Twelve teeth, 30° apart, make up a servo motor's stator. Each is a pile of 104 sheets, 0.5 thick, and this is the sheet that ends the pile. It also sets the outline for the other 103. Datum: motor axis, tooth along +x, mm.
- The next sheet has two pegs, Ø1.22 and 0.25 high, at (16, 0) and (22, 0). This sheet must hold on them and offer none to the following pile.
- An aluminium housing, bore Ø54, is shrunk on with 0.09 of interference.
- The rotor inside is Ø24.9.
- An insulating former has a peg Ø1.44 at (25, 0).
- Each tooth carries 55 turns of 0.55 wire.
- Field at the bore about 0.9 T, alternating at up to 333 Hz.
- Neighbouring teeth must lock together and be joined from outside.
- 600,000 a year.

An alternating field calls for thin electrical steel, and 600,000 a year for a progressive die. Where the other sheets get pegs, this one is pierced with two 1.2 holes. They grip the 1.22 pegs on one side and leave nothing to catch the next pile.

The sector is 54.09 outside and 25.7 in the bore, which leaves 0.4 to the rotor. The tooth is 4.3 wide. It gathers the field of a 6.7 pitch, so it runs at 0.9 × 6.7 / 4.3 = 1.4 T. Beside a pierced hole only 3.1 remains and the steel saturates, but only in this one sheet of 104.

The tip widens to 5.8 and retains the coil. The slot reaches out to x=23.5, with 0.5 corners, and leaves a yoke 3.5 deep behind the tooth and 2.3 at its joints.

One side of the yoke has a round tongue of 0.5 radius and the other a matching groove, which key the ring together. Outer corners cut by 0.4 form notches for the weld. A 1.5 hole takes the former's peg.

CAD program (CadQuery, mm):

```python
"""End lamination. Pierced in place of the pegs, which parts one stack from the next."""

from math import cos, radians, sin, sqrt, tan
import cadquery as cq

SHRINK_FIT = 0.09
STATOR_SEAT = 54
TEETH = 12
SHEET = 0.5
STATOR_D, STATOR_BORE = STATOR_SEAT + SHRINK_FIT, 25.7
TOOTH_W, TIP_W, TIP_BACK, TIP_R, SLOT_FLOOR, SLOT_R = 4.3, 5.8, 13.9, 0.25, 23.5, 0.5
TONGUE_R, TONGUE_RADIUS, WELD_NOTCH = 0.5, 25.4, 0.4
INTERLOCK_D = 1.2
INTERLOCKS = ((16, 0), (22, 0))
PEG_HOLE = 1.5
PEG_RADIUS = 25


def polar(radius, angle):
    return radius * cos(radians(angle)), radius * sin(radians(angle))


def corners_at(body, *points):
    upright = body.edges("|Z")
    return body.newObject([upright.edges(cq.selectors.NearestToPointSelector((*p, SHEET / 2))).val() for p in points])


def tooth_blank():
    """One sheet of one tooth, along +x from the motor's axis, with a tongue on one edge of its yoke and a groove in the other."""
    half = 180 / TEETH
    tip_x = sqrt((STATOR_BORE / 2) ** 2 - (TIP_W / 2) ** 2)
    floor_y = SLOT_FLOOR * tan(radians(half))
    tooth = (
        cq.Workplane("XY")
        .moveTo(tip_x, -TIP_W / 2)
        .lineTo(TIP_BACK, -TIP_W / 2)
        .lineTo(TIP_BACK, -TOOTH_W / 2)
        .lineTo(SLOT_FLOOR, -TOOTH_W / 2)
        .lineTo(SLOT_FLOOR, -floor_y)
        .lineTo(*polar(STATOR_D / 2, -half))
        .threePointArc((STATOR_D / 2, 0), polar(STATOR_D / 2, half))
        .lineTo(SLOT_FLOOR, floor_y)
        .lineTo(SLOT_FLOOR, TOOTH_W / 2)
        .lineTo(TIP_BACK, TOOTH_W / 2)
        .lineTo(TIP_BACK, TIP_W / 2)
        .lineTo(tip_x, TIP_W / 2)
        .threePointArc((STATOR_BORE / 2, 0), (tip_x, -TIP_W / 2))
        .close()
        .extrude(SHEET)
    )
    tooth = corners_at(tooth, *[(SLOT_FLOOR, s * TOOTH_W / 2) for s in (-1, 1)]).fillet(SLOT_R)
    tooth = corners_at(tooth, *[(x, s * w / 2) for x, w in ((tip_x, TIP_W), (TIP_BACK, TIP_W), (TIP_BACK, TOOTH_W)) for s in (-1, 1)]).fillet(TIP_R)
    tooth = corners_at(tooth, polar(STATOR_D / 2, half), polar(STATOR_D / 2, -half)).chamfer(WELD_NOTCH)

    tongue = cq.Workplane("XY").moveTo(*polar(TONGUE_RADIUS, half)).circle(TONGUE_R).extrude(SHEET)
    groove = cq.Workplane("XY").moveTo(*polar(TONGUE_RADIUS, -half)).circle(TONGUE_R).extrude(SHEET)
    peg_hole = cq.Workplane("XY").moveTo(PEG_RADIUS, 0).circle(PEG_HOLE / 2).extrude(SHEET)
    return tooth.union(tongue).cut(groove).cut(peg_hole)


result = (
    tooth_blank()
    .faces(">Z")
    .workplane(origin=(0, 0, SHEET))
    .pushPoints(INTERLOCKS)
    .hole(INTERLOCK_D)
)
```
